An insect screen in a porthole's 201 mm bore needs a light, stiff ring that carries mesh 0.5 mm thick on its underside and leaves a view at least 150 mm across. Seen from the ledge it rests on (195 mm inside), the ring's underside lies 1.5 mm up, a rubber channel grips its outer 2 mm with the mesh and has its floor at 196 mm diameter, and the shut lid's rubber comes down to 13.5 mm up at 192 mm diameter. Two wire loops, opposite each other, are fixed on it and pulled with about 15 N each; they should lean some 20 degrees towards the centre, and each foot takes 12 × 3 mm; the ring sees salt spray, and 2,000 are made a year.

A flat ring thin enough to be light would flex when pulled at two points. This one is pressed from 0.6 mm stainless steel 316 with a bead all round, which raises its overall height to about 2.3 mm and stiffens it.

The bead's inner side rises gently, at 22 degrees, from 88 to 93 mm from the centre. That gives the loops a face to be welded on and the lean they need. The outer side drops more steeply to leave a flat land about 2 mm wide at the edge, where the rubber channel grips. Bends have an inside radius of 1.2 mm or more, at least twice the sheet, which the press forms without trouble.

Outside it measures 196 mm, so lying flat it cannot pass the 195 mm ledge. Inside, the middle is punched out to 174 mm, well over the view asked, and the mesh still laps the ring by 11 mm. The top stays more than 9 mm below the lid's rubber.

The model, in FreeCAD:

```python
"""Screen frame. z = 0 is its underside, 1.5 mm above the ledge."""

from math import atan2, cos, radians, sin, tan

import FreeCAD as App
import Part
from FreeCAD import Vector

SCREEN_T = 0.6
SCREEN_BORE = 174
SCREEN_D = 196
CREST_FROM, CREST_R, CREST_TO, CREST_SLOPE, CREST_BEND = 88, 93, 95, 22, 1.8

rise = radians(CREST_SLOPE)
crest = (CREST_R - CREST_FROM) * tan(rise)
fall = -atan2(crest, CREST_TO - CREST_R)


def bend(x, z, radius, slope_in, slope_out, height):
    """Start, middle and end of a bend at corner (x, z), height above the underside; radius < 0 bends down."""
    middle = (slope_in + slope_out) / 2
    reach = radius / cos((slope_out - slope_in) / 2)
    cx, cz = x - reach * sin(middle), z + reach * cos(middle)
    r = radius - height
    return [Vector(cx + r * sin(a), 0, cz - r * cos(a)) for a in (slope_in, middle, slope_out)]


def bead(height):
    """The three bends of the bead, from the inner land to the outer one."""
    return [
        bend(CREST_FROM, 0, CREST_BEND, 0, rise, height),
        bend(CREST_R, crest, -CREST_BEND, rise, fall, height),
        bend(CREST_TO, 0, CREST_BEND, fall, 0, height),
    ]


# a bead between two flat lands
inner_bottom = Vector(SCREEN_BORE / 2, 0, 0)
outer_bottom = Vector(SCREEN_D / 2, 0, 0)
outer_top = Vector(SCREEN_D / 2, 0, SCREEN_T)
inner_top = Vector(SCREEN_BORE / 2, 0, SCREEN_T)

profile = []
last = inner_bottom
for start, middle, end in bead(0):
    profile += [Part.LineSegment(last, start), Part.Arc(start, middle, end)]
    last = end
profile += [Part.LineSegment(last, outer_bottom), Part.LineSegment(outer_bottom, outer_top)]
last = outer_top
for start, middle, end in reversed(bead(SCREEN_T)):
    profile += [Part.LineSegment(last, end), Part.Arc(end, middle, start)]
    last = start
profile += [Part.LineSegment(last, inner_top), Part.LineSegment(inner_top, inner_bottom)]

face = Part.Face(Part.Wire([curve.toShape() for curve in profile]))
result = face.revolve(Vector(0, 0, 0), Vector(0, 0, 1), 360)
Part.show(result)
```
